This cover closes the top of a floor-cleaning machine behind its tank lid, and the lid's hinges sit on it. Datum: the hinge pin line and the machine's centre line; distances run up the slope.

- Lid: its rear rim ends 2 mm ahead of the pin line, its top 14 mm above the rim plane. The two tops should be level.
- Hinges: 150 mm each side, two M4 screws each, 24 mm apart, 16 mm behind the line. A metal backing plate is bonded inside, under them.
- Below: the console's flat roof, 0.2 mm under the rim plane, with M4 threads 172 mm each side, 96 mm behind. Its half-width falls from 289 mm at 95 mm to 212 mm at its end, 218 mm back.
- Mast: steel cheeks come through from 85 mm back, 39 mm each side; its 88 mm wide shroud covers the opening's edges.

Each hinge has 4.5 N m of friction. Visible, splashed, 300 a year.

At 300 a year a visible shell of 504 × 196 mm suits vacuum-formed ABS: one cheap mould, then routing, drilling and paint. The wall is 3 mm, with 5° of draft. Towards the rear it narrows to 428 mm, inside the roof's edges.

The cover is 14 mm deep, which brings its top level with the lid. It starts 2 mm behind the pin line, so a 4 mm joint stays open between the two.

Screws through the raised top would pull it down and dent it. Two pockets therefore sink to the console's roof, where an M4 screw clamps solid plastic. Their walls have 40° of draft, and the screw heads lie below the surface.

The hinge screws pass through 4.5 mm holes into the backing plate, which spreads the hinges' friction torque over the thin wall.

The mast's notch is 84 mm wide. It clears the steel cheeks by 3 mm on each side, and the 88 mm shroud hides its edges.

The part in build123d (millimetres):

```python
"""Top cover. Its rim lies on z = 0 and y runs up the slope; the hinge pin line is over y = 382."""

from functools import cache
from math import acos, cos, radians, sin, tan
from build123d import *

ADD = Mode.ADD
CUT = Mode.SUBTRACT
Z = Vector(0, 0, 1)
PLAN = Plane.XY
SIDES = (1, -1)


def twins(*spots):
    return [(s * u, v) for u, v in spots for s in SIDES]


def rect(u0, u1, v0, v1, r=0):
    return [(u0, v0, r), (u1, v0, r), (u1, v1, r), (u0, v1, r)]


def both(half):
    """A symmetric outline from its half at +u."""
    return [*half, *[(-p[0], *p[1:]) for p in half[::-1]]]


CLEAR = {3: 3.4, 4: 4.5, 5: 5.5, 6: 6.6, 8: 9, 10: 11}  # ISO 273, medium
SKIN = 3
LID_DEPTH = 14
TOP_COVER = both([(252, 384, 12), (248, 526, 20), (214, 580, 14)])
TOP_POCKET, TOP_SCREWS = (52, 42), twins((172, 478))
TOP_NOTCH = rect(-42, 42, 455, 600, 5)
HINGE_X = 150
HINGE_V = 382
HINGE_HOLES = (12, 16)


def rounded(points):
    """For each corner, the start, middle and end of its arc; a sharp corner has no middle."""
    turns = []
    for k, (here, r) in enumerate(points):
        if not r:
            turns.append((here, None, here))
            continue
        a, b = ((points[(k + step) % len(points)][0] - here).normalized() for step in (-1, 1))
        half = acos(a.dot(b)) / 2
        turns.append((here + a * (r / tan(half)), here + (a + b).normalized() * (r / sin(half) - r), here + b * (r / tan(half))))
    return turns


def anticlockwise(points):
    return points if sum(p[0] * q[1] - p[1] * q[0] for p, q in zip(points, [*points[1:], points[0]])) > 0 else points[::-1]


def trace(points, closed=False):
    """Straights and arcs through a list of corners."""
    turns, edges = rounded([(Vector(*p[:2]), p[2] if len(p) > 2 else 0) for p in points]), []
    for k, (start, middle, end) in enumerate(turns):
        if middle is not None:
            edges.append(Edge.make_three_point_arc(start, middle, end))
        ahead = turns[(k + 1) % len(turns)][0]
        if (closed or k < len(turns) - 1) and (ahead - end).length > 1e-5:
            edges.append(Edge.make_line(end, ahead))
    return Wire(edges)


def outline(points):
    """The sketch inside a list of corners."""
    return Face(trace(anticlockwise(points), closed=True))


def shrunk(points, by):
    """The corners of an outline that is moved inward all round."""
    points, out = anticlockwise(points), []
    for p, before, after in zip(points, [points[-1], *points], [*points[1:], points[0]]):
        a, b = (Vector(*p[:2]) - Vector(*before[:2])).normalized(), (Vector(*after[:2]) - Vector(*p[:2])).normalized()
        q = Vector(*p[:2]) + Z.cross(a + b) * (by / (1 + a.dot(b)))
        out.append((q.X, q.Y, p[2] and (p[2] - by if a.cross(b).Z > 0 else p[2] + by)))
    return out


def pad(plane, sketch, start, end, mode=ADD):
    """Extrudes a sketch, or a list of corners, between two offsets of a plane."""
    sketch = outline(sketch) if isinstance(sketch, list) else sketch
    extrude(plane.offset(start) * sketch, amount=end - start, dir=plane.z_dir, mode=mode)


def bosses(plane, spots, d, start, end, mode=ADD):
    """A pattern of round bosses between two offsets of a plane."""
    with Locations(*[plane.location * Pos(*p, (start + end) / 2) for p in spots]):
        Cylinder(d / 2, abs(end - start), mode=mode)


def holes(plane, spots, d, start, end):
    """A pattern of holes between two offsets of a plane."""
    bosses(plane, spots, d, start, end, CUT)


def tray(points, height, r, inset=0, draft=5, below=6):
    """A drafted pad on an outline with its top edge rounded to r; with inset, the room inside that wall."""
    foot = shrunk(points, inset / cos(radians(draft)) - below * tan(radians(draft)))
    with BuildPart() as body:
        extrude(PLAN.offset(-below) * outline(foot), amount=height - inset + below, taper=draft)
        fillet(body.edges().group_by(Axis.Z)[-1], r - inset)
    return body.part


def formed(body):
    """Adds a cover of even wall whose rim lies on z = 0; body(inset) gives its outside and its inside."""
    add(body(0))
    add(body(SKIN), mode=CUT)
    split(bisect_by=PLAN, keep=Keep.TOP)


def hinge_holes(side):
    return [(s * HINGE_X + u, HINGE_V + side * v) for s in SIDES for u, v in twins(HINGE_HOLES)]


@cache
def top_cover_body(inset):
    u, v = TOP_POCKET
    with BuildPart() as body:
        add(tray(TOP_COVER, LID_DEPTH, 6, inset))
        for centre in TOP_SCREWS:
            add(Pos(*centre, LID_DEPTH) * Rot(180, 0, 0) * tray(rect(-u, u, -v, v, 20), LID_DEPTH - SKIN, 4, -inset, draft=40, below=1), mode=CUT)
    return body.part


with BuildPart() as cover:
    formed(top_cover_body)
    pad(PLAN, TOP_NOTCH, -1, LID_DEPTH + 1, CUT)
    holes(PLAN, hinge_holes(1), CLEAR[4], 0, LID_DEPTH)
    holes(PLAN, TOP_SCREWS, CLEAR[4], -1, LID_DEPTH)

result = cover.part
```
